- Where: on a rover's lid, over the slot through which two camera leads enter.
- Job: keep rain out of the slot, and stay in place when the deck plate above is removed.
- Datum: the lid's outer face and the slot's centre. The slot is 56 × 22 mm.
- A soft sponge frame, 14 mm wide all round the slot and 8 mm thick when free, must be held at 6 mm. The leads leave sideways through it.
- The lid has four 3.4 mm holes on a 36 mm square about the centre, for screws from inside.
- The deck plate's underside is 8.5 mm above the lid.
- Loads: the sponge's push and a careless hand.
- 300 a year.

Only 2.5 mm remains between the squeezed sponge and the deck plate. A flat 2 mm plate fits, with 0.5 mm to spare, and is stiff enough to press the sponge evenly.

It covers the whole frame: 56 + 2 × 14 = 84 mm by 22 + 2 × 14 = 50 mm, with 16 mm corners. A smaller plate would leave part of the sponge unsqueezed, where water could creep in.

Four 4.2 mm holes on the 36 mm square take pressed-in M3 standoffs, 8 mm long from the plate's top. They meet the lid when the gap is exactly 6 mm, so the fitter can't crush the sponge. The screws come from inside, and nothing can be undone from the deck.

Laser-cut 5052, powder coated, suits the wet. There are no bends.

CAD program (CadQuery, mm):

```python
"""Entry cover. Keeps the cable entry shut when the rear deck plate is off.
Origin: over the slot's centre, in the plate's underside, 6 mm above the lid's outer face."""

import cadquery as cq

SHEET = 2
STANDOFF_HOLE = {3: 4.2, 5: 7.1}
ENTRY_SLOT = (56, 22)
ENTRY_RIM = 14


def grid(pitch, centre=(0, 0)):
    """The corners of a rectangular pattern."""
    return [(centre[0] + i * pitch[0] / 2, centre[1] + j * pitch[1] / 2) for i in (-1, 1) for j in (-1, 1)]


ENTRY_SCREWS = grid([ENTRY_SLOT[1] + ENTRY_RIM] * 2)

cover = (
    cq.Workplane("XY")
    .rect(ENTRY_SLOT[0] + 2 * ENTRY_RIM, ENTRY_SLOT[1] + 2 * ENTRY_RIM)
    .extrude(SHEET)
    .edges("|Z")
    .fillet(16)
    .faces(">Z")
    .workplane(origin=(0, 0, SHEET))
    .pushPoints(ENTRY_SCREWS)
    .hole(STANDOFF_HOLE[3])
)

result = cover
```
